Housing for a welding transformer, carried between a gun's side plates. Datum: centre of the front end; x back, y across, z up.

- Inside, slid in from the front: coils 83.6 wide, 119.6 high, ending at x = 240, and a live copper plate 92 wide at z = -2 to 18. About 15 kg.
- Side plates at y = ±56: M8 at x = 73, z = 41.
- End covers: M5 at y = ±49, z = ±57.
- Water manifold on top: M6 at x = 108 and 136, y = ±49.
- Cross-piece below: M6 at x = 67 and 93, y = ±49.
- Coils, screwed from below: M6 at x = 155 and 220, y = ±25.
- Far side: hose fittings at x = 160 and 214, z = 41; M8 earth screws at (200, -39) and (73, -25).
- Height up to 140. Spatter and damp.
- 200 a year, simple tooling only.

Everything slides in from one end, so the case can have one section along its length. That suits an extrusion in 6063-T6: 200 pieces use about 49 m a year from one simple die, with no welding. Each is sawn to 244, drilled and tapped in a jig, and painted.

The section is 112 x 128. Above and below, the sides are 14 thick. Those lands guide the coils with 0.2 to 0.7 clearance a side, and hold the threads for the covers, manifold, cross-piece and side plates. But an extruded width of 84 varies by about 0.5 either way, and the height of 120 by rather more, so with plain tolerances the inside could come out at 83.5, and the coils would jam. The inside is therefore ordered with plus tolerances only: 84 to 85 between the lands, 120 to 121.5 between floor and roof. The outside width of 112 varies too, and a wider case would force the side plates apart: it is ordered with minus tolerances only, 110.5 to 112. Steel shims, up to 0.75 a side, fill the rest at the side plates' M8 screws, and at the earth screw at x = 73, which passes through the far plate too.

At these limits a land can be as thin as 12.75. The designer of the earthing is asked for an M8 x 16 screw at x = 200: under its lugs and washers it goes 9.6 deep, where an M8 x 20 would go 13.6 and could touch the coils.

Between z = -31 and 31 the walls thin to 8, or 6.75 at the limits. That opens a bay 96 to 97 wide, so the live plate has at least 2 mm of air at each side, less the 0.3 that the coils' screws can shift in their holes. One earth screw is tapped through this wall, the other through a land.

Roof and floor carry little and are 4 thick; the coils' screws pass through the floor. Each side has three shallow grooves. The far side's two 15 holes leave a gap of 1.5 round the hose fittings' 12 bodies, which would let in damp: it is filled with silicone once they are in, and filled afresh whenever they have been out.

The model below is drawn at the tight limits: 84, 96 and 120 inside, 112 outside. The shims and the silicone are added at assembly and aren't drawn.

CAD program (CadQuery, mm):

```python
"""Transformer case."""

from math import radians, tan
import cadquery as cq

UP = (0, 0, 1)
DOWN = (0, 0, -1)
FORE = (-1, 0, 0)
AFT = (1, 0, 0)
NEAR = (0, -1, 0)
COARSE = {3: 0.5, 4: 0.7, 5: 0.8, 6: 1, 8: 1.25, 10: 1.5, 12: 1.75}
POINT = 118


def drilled(d, depth):
    """Diameter and depth of the drill that starts a blind tapped hole."""
    return round((d - COARSE[d]) * 10 + 0.01) / 10, depth + 2 * COARSE[d]


def cut_holes(body, table):
    """Cuts a table of holes (diameter, places, way, depth, through) into a body."""
    for d, at, way, depth, through in table:
        tool = cq.Workplane("XY").circle(d / 2).extrude(depth)
        if not through:
            drill_d, drill_depth = drilled(d, depth)
            tip = drill_depth + drill_d / 2 / tan(radians(POINT / 2))
            drill = (
                cq.Workplane("XZ")
                .polyline([(0, 0), (drill_d / 2, 0), (drill_d / 2, drill_depth), (0, tip)])
                .close()
                .revolve(360, (0, 0, 0), (0, 1, 0))
            )
            tool = tool.union(drill)
        for p in at:
            body = body.cut(tool.val().moved(cq.Plane(origin=p, normal=way).location))
    return body


def on_z(points, z):
    return [(x, y, z) for x, y in points]


def grid(us, vs):
    return [(u, v) for u in us for v in vs]


def bevelled(width, height, bevel):
    """Corners of a centred rectangle with bevelled corners."""
    u, v = width / 2, height / 2
    return [(u, v - bevel), (u - bevel, v), (bevel - u, v), (-u, v - bevel), (-u, bevel - v), (bevel - u, -v), (u - bevel, -v), (u, bevel - v)]


INNER = 56
HUB = (236, -7)  # HUB, TRANSFORMER and MOUNT places count from the gun's jaw pivot, x back and z up
TRANSFORMER_X, TRANSFORMER_Z = 226, 112  # middle of the case's front end
MOUNT_X, MOUNT_TOP_Z, MOUNT_SPARE_Z = 299, 153, 87
RAIL_ACCESS = (70, 37)  # from HUB to the screws that join the side plates to the cross-piece below the case
MOUNT_LOW = (HUB[0] + RAIL_ACCESS[0], HUB[1] + RAIL_ACCESS[1])


def shifted(points, by):
    return [(x + by[0], y + by[1]) for x, y in points]


# The section is drawn at its tight limits. To order: inside 84 to 85 between the lands, 96 to 97 in the bay, 120 to 121.5 high; outside 110.5 to 112 wide
CASE_L, CASE_H, CASE_WALL, CASE_ROOF, CASE_LAND, CASE_BEVEL, CASE_BAY = 244, 128, 8, 4, 14, 3, 31
CASE_GROOVES, GROOVE_W, GROOVE_DEPTH = (-14, 30, 52), 5, 1.5
END_SCREWS = grid((-49, 49), (-57, 57))
FEET = grid((334 - TRANSFORMER_X, 362 - TRANSFORMER_X), (-49, 49))
COIL_PORT_XS, COIL_PORT_Z = (160, 214), 41  # water for the secondary and the anodes, on the far side; silicone fills the holes round the fittings
COIL_SCREWS = grid((155, 220), (-25, 25))  # through the floor; the hose fittings too must be out before the coils slide forward
CASE_EARTH, FRAME_EARTH = (200, -39), (MOUNT_X - TRANSFORMER_X, MOUNT_SPARE_Z - TRANSFORMER_Z)  # bonding screws on the far side, on bare spots; the rear one must be M8 x 16, to stay clear of the coils
SADDLE_X = MOUNT_LOW[0] - TRANSFORMER_X
SADDLE_SCREWS = grid((-13, 13), (-49, 49))
CASE_HOLES = [
    (5, [(0, y, z) for y, z in END_SCREWS], AFT, 14, False),
    (5, [(CASE_L, y, z) for y, z in END_SCREWS], FORE, 14, False),
    (6, on_z(FEET, CASE_H / 2), DOWN, 12, False),
    (15, [(x, INNER, COIL_PORT_Z) for x in COIL_PORT_XS], NEAR, CASE_LAND, True),
    (6, on_z(shifted(SADDLE_SCREWS, (SADDLE_X, 0)), -CASE_H / 2), UP, 12, False),
    *[(8, [(MOUNT_X - TRANSFORMER_X, s * INNER, MOUNT_TOP_Z - TRANSFORMER_Z)], (0, -s, 0), CASE_LAND, True) for s in (1, -1)],
    *[(8, [(x, INNER, z)], NEAR, wall, True) for (x, z), wall in ((CASE_EARTH, CASE_LAND), (FRAME_EARTH, CASE_WALL))],
    (6.6, on_z(COIL_SCREWS, -CASE_H / 2), UP, CASE_ROOF, True),
]


def case_section():
    """Outside and inside of the extrusion, as (y, z)."""
    side = [p for z in CASE_GROOVES for p in ((INNER, z - GROOVE_W / 2), (INNER - GROOVE_DEPTH, z - 1), (INNER - GROOVE_DEPTH, z + 1), (INNER, z + GROOVE_W / 2))]
    corners = bevelled(2 * INNER, CASE_H, CASE_BEVEL)
    outside = [*side, *corners[:4], *[(-y, z) for y, z in side[::-1]], *corners[4:]]
    wall, land, roof = INNER - CASE_WALL, INNER - CASE_LAND, CASE_H / 2 - CASE_ROOF
    half = [(land, -roof), (land, -CASE_BAY), (wall, 3 - CASE_BAY), (wall, CASE_BAY - 3), (land, CASE_BAY), (land, roof)]
    return outside, [*half, *[(-y, -z) for y, z in half]]


outside, inside = case_section()
case = (
    cq.Workplane("YZ")
    .polyline(outside).close()
    .polyline(inside).close()
    .extrude(CASE_L)
)

result = cut_holes(case, CASE_HOLES)
```
